A worm gear motor sits directly on the drive shaft of a belt table and would turn with it. Your part stops it from doing so.

Measure from the shaft's axis and from the outer face of the table's side wall, a 3 mm stainless sheet. The reducer has one tapped hole, pointing down. It lies 50 mm along the table from the axis and 95 mm out from the wall. A rubber bush comes between reducer and bracket, so that the reducer can follow its shaft. The bush has a 26 mm neck, and its two collars are 40 mm in diameter. The upper collar's lower face is 100 mm below the axis.

The drive's limiter slips at 160 N m, in either direction. The space below is free, and the bolt is fitted from there. It is washed with the table. We build 30 tables a year.

The bush wants a level shelf 100 mm below the axis, and the wall offers a flat face to weld to. An angle folded from one strip gives both. Stainless 304 matches the wall for welding and washing.

The shelf reaches 125 mm out. Its 26 mm hole is 95 mm from the wall, so the 40 mm collar has 10 mm of shelf beyond it. The other leg runs 50 mm down the wall and spreads the weld. It points down because the reducer is above.

The bush lies 112 mm from the axis, so 160 N m is 1.43 kN. About 0.64 kN of that acts up or down and 1.28 kN along the table. At the bend, 83 mm from the hole, the vertical part stresses an 80 x 5 mm strip with 640 x 83 / 333 = 160 MPa. The part along the table adds about 20 MPa. That stays under yield when the limiter slips, provided that the groove between the bend and the wall is welded along its full 80 mm. With only the leg's edges welded, the part along the table would twist the strip at the foot of the bend with 1280 x 92 / 667 = 177 MPa in shear, and 304 yields at about 120 MPa in shear. A 4 mm sheet would see 250 MPa from the vertical part alone and bend.

The part in CadQuery (millimetres):

```python
"""Torque bracket.

The origin is on the wall's outer face, level with the shelf's top: 100 below the shaft's axis and 50 along the table from it.
The shelf reaches out toward -Y, and Z points up.
"""

import cadquery as cq

BEND_R = {1.5: 1.5, 2: 2, 3: 4, 4: 5, 5: 6.5, 6: 9}  # inside radius by sheet thickness
TABLE_Y0 = -910
TABLE_GEAR_Y = -1005
TORQUE_W, TORQUE_T, TORQUE_DROP, TORQUE_REACH = 80, 5, 50, 125
TORQUE_NECK_D = 26

bracket = (
    cq.Workplane("YZ")
    .polyline([
        (0, 0),
        (-TORQUE_REACH, 0),
        (-TORQUE_REACH, -TORQUE_T),
        (-TORQUE_T, -TORQUE_T),
        (-TORQUE_T, -TORQUE_DROP),
        (0, -TORQUE_DROP),
    ])
    .close()
    .extrude(TORQUE_W / 2, both=True)
    .edges(cq.selectors.NearestToPointSelector((0, 0, 0)))
    .fillet(BEND_R[TORQUE_T] + TORQUE_T)
    .edges(cq.selectors.NearestToPointSelector((0, -TORQUE_T, -TORQUE_T)))
    .fillet(BEND_R[TORQUE_T])
    .faces(">Z")
    .workplane(origin=(0, TABLE_GEAR_Y - TABLE_Y0, 0))
    .hole(TORQUE_NECK_D, TORQUE_T)
)

result = bracket
```
